- A ruler strip in the top of a turntable, by which a user sets a clamping jaw to the same place again.
- It is bonded into a pocket of the aluminium platter: 175.6 x 12.6 mm, 0.8 mm deep, with 3.3 mm corners.
- Nothing may stand above the platter's face, as blanks slide over it.
- Marks every 10 mm, with longer ones every 50 mm, readable from standing height. No figures are needed, since only the same place has to be found again.
- Wear: foam dust, sliding blanks, brushes and bare hands.
- Each turntable has eight, so 320 a year.

Marks cut straight into the platter would be worn by blanks and brushes and could not be renewed. A separate strip can, and stainless 304 resists the rubbing and needs no coating.

Sheet of 0.76 mm leaves only 0.04 mm in the 0.8 mm pocket: with a 0.02 mm film of adhesive below, the strip lies about 0.02 mm under the face. That is too little, as such sheet can be 0.05 mm over its nominal thickness, and the strip then stands 0.03 mm above the face. So the strip is cut from 0.6 mm sheet: it lies about 0.18 mm under the face, and still 0.13 mm under it where the sheet is 0.05 mm over size. The outline is 175 x 12 mm with 3 mm corners, 0.3 mm smaller than the pocket on each side.

One laser set-up cuts the outline and engraves the marks. There are 17 of them, 10 mm apart, from the middle outward. Those at the middle and 50 mm to each side are 8 mm long, the others 5 mm. Each is 0.3 mm deep, so that it stays dark after years of brushing, and 0.8 mm wide, so that it can be read from standing height: the platter's face lies 157 mm above the floor, about 1.4 m below the eye, which resolves about 0.42 mm at that distance. A mark of 0.15 mm, about a third of that, is too narrow.

The upper edge is broken by 0.4 mm, since hands and foam pass over it.

The part in CadQuery (millimetres):

```python
"""Scale."""

import cadquery as cq

EDGE_BREAK = 0.4  # on the cut edges that a hand meets

SCALE = (175, 12, 3)
SCALE_T = 0.6  # stays under the platter's face, even if the sheet is over size
SCALE_STEP = 10
TICK = (0.8, 0.3)  # width, to be read from standing height, and depth


def scale_ticks():
    """Each tick: its place along the strip and its length."""
    count = int(SCALE[0] / 2 // SCALE_STEP)
    return [(k * SCALE_STEP, 8 if k % 5 == 0 else 5) for k in range(-count, count + 1)]


length, width, radius = SCALE
strip = (
    cq.Workplane("XY")
    .box(length, width, SCALE_T, centered=(True, True, False))
    .edges("|Z")
    .fillet(radius)
    .faces(">Z")
    .edges()
    .chamfer(EDGE_BREAK)
)

for x, length in scale_ticks():
    tick = (
        cq.Workplane("XY", origin=(x, 0, SCALE_T))
        .rect(TICK[0], length)
        .extrude(-TICK[1])
    )
    strip = strip.cut(tick)

result = strip
```
